Design the cap for one trim key on a toy's hand controller. Four keys stand round a centre at 90° to each other, so keep within 45° of your own line.

Origin: the pad's centre, level with the switch's top; x runs out along the key, mm. The switch has a round stem, 3.5 across, at x 7.95, and travels 0.3. The shell's window runs from z 3.8 to 8.3. At its lower face it spans x 1.1 to 12.1 and is 8.4 wide, with a right-angled point toward the centre; it narrows upward by 1° a side.

The cap must not fall out, must not jam if the board sits slightly off, and must pass a thumb's 20 N to the switch alone. Dry, indoor use. Quantity: 200,000 a year.

Fixing the cap to the switch would let any error in the board's position jam it in the window. So it lies loose: the window guides it with 0.3 mm of play all round, and it only stands on the switch.

Two crossed ribs inside do the standing. They are 6.2 mm long on a 3.5 mm stem, so the switch is still met when it sits a millimetre off. A 20 N press gives 20 / 6 mm² = 3.3 MPa on the ribs.

A flange, 1 mm wider than the cap at the sides and outer end, keeps it captive. It lies 0.5 mm below the window's frame, so the shell never presses the key.

The top stands 1.0 mm above the shell and stays proud when pressed; its edges are rounded by 0.4 mm. The cap is moulded in red ABS, hollow, with 1.1 mm sides and a 1.3 mm top, and is parted at its underside.

The model, in FreeCAD:

```python
"""Short key. Heights count from 9 mm below the switch's top."""

import math
import FreeCAD as App
import Part
from FreeCAD import Vector

DRAFT = 1.0
STICK_Z = 3
PAD_CROSS = (30.5, 27.5)
PAD_Z = (12.8, 17.3)
KEY_WIDTH = 7.8
KEY_POINT = 1.5
KEY_RIM = 1.9
KEY_Z = (11.1, 18.3)
KEY_WALL = 1.1
KEY_RIB = (6.2, 1)
FLANGE, FLANGE_GAP = 1, 0.5  # the key is captive under the shell, which never presses it
TX_BOARD_TOP = STICK_Z - 7
SWITCH_HEIGHT = 13


def block(xs, ys, start, end, draft=DRAFT, radius=0):
    """A rib, box or pocket along z: xs and ys are its edges at start, and it narrows by its draft toward end."""
    wires = []
    for z, less in ((start, 0), (end, abs(end - start) * math.tan(math.radians(draft)))):
        x0, x1 = min(xs) + less, max(xs) - less
        y0, y1 = min(ys) + less, max(ys) - less
        r = max(radius - less, 0.1) if radius else 0
        wires.append(outline([(x0, y0, r), (x1, y0, r), (x1, y1, r), (x0, y1, r)], z))
    return Part.makeLoft(wires, True, True)


def crossed_ribs(sizes, tip, root):
    """Two ribs across each other; sizes are the length and thickness of each at its tip."""
    long, thin = [(-size / 2, size / 2) for size in sizes]
    return block(long, thin, tip, root, -DRAFT / 2).fuse(block(thin, long, tip, root, -DRAFT / 2))


def outline(corners, z):
    """A closed wire at height z from corners (x, y, radius)."""
    points = [Vector(x, y, z) for x, y, radius in corners]
    count = len(points)
    bends = []
    for i, corner in enumerate(points):
        radius = corners[i][2]
        if not radius:
            bends.append((corner, corner, corner))
            continue
        back = (points[i - 1] - corner).normalize()
        ahead = (points[(i + 1) % count] - corner).normalize()
        half = back.getAngle(ahead) / 2
        reach = radius / math.tan(half)
        middle = corner + (back + ahead).normalize() * (radius / math.sin(half) - radius)
        bends.append((corner + back * reach, middle, corner + ahead * reach))
    edges = []
    for i, (first, middle, last) in enumerate(bends):
        if corners[i][2]:
            edges.append(Part.Arc(first, middle, last).toShape())
        edges.append(Part.LineSegment(last, bends[(i + 1) % count][0]).toShape())
    return Part.Wire(edges)


SWITCH_TOP = TX_BOARD_TOP + SWITCH_HEIGHT
KEY_CEILING = KEY_Z[1] - 1.3
KEY_ENDS = [size / 2 - KEY_RIM for size in PAD_CROSS]
KEY_STEMS = [end - KEY_WIDTH / 2 for end in KEY_ENDS]


def key_block(k, more, start, end):
    """Key k of a pad, along +x with its point to the middle: wider by more at start, and narrower by its draft toward end."""
    def section(z, more):
        w, point, far = KEY_WIDTH / 2 + more, KEY_POINT - more * math.sqrt(2), KEY_ENDS[k % 2] + more
        return outline([(point, 0, 0.6), (point + w, -w, 0.8), (far, -w, 1), (far, w, 1), (point + w, w, 0.8)], z)
    return Part.makeLoft([section(start, more), section(end, more - abs(end - start) * math.tan(math.radians(DRAFT)))], True, True)


k = 1

(low, top), stem = KEY_Z, KEY_STEMS[k]
key = key_block(k, 0, low, top)
key = key.makeFillet(0.4, [e for e in key.Edges if abs(e.CenterOfMass.z - top) < 1e-4])
flange = block((stem - 1.5, KEY_ENDS[k] + FLANGE), (-KEY_WIDTH / 2 - FLANGE, KEY_WIDTH / 2 + FLANGE), low, PAD_Z[0] - FLANGE_GAP, radius=1)
key = key.fuse(flange).removeSplitter()
key = key.cut(key_block(k, -KEY_WALL, low, KEY_CEILING))
ribs = crossed_ribs(KEY_RIB, SWITCH_TOP, KEY_CEILING).translated(Vector(stem, 0, 0))
key = key.fuse(ribs).removeSplitter()

result = key
Part.show(result)
```
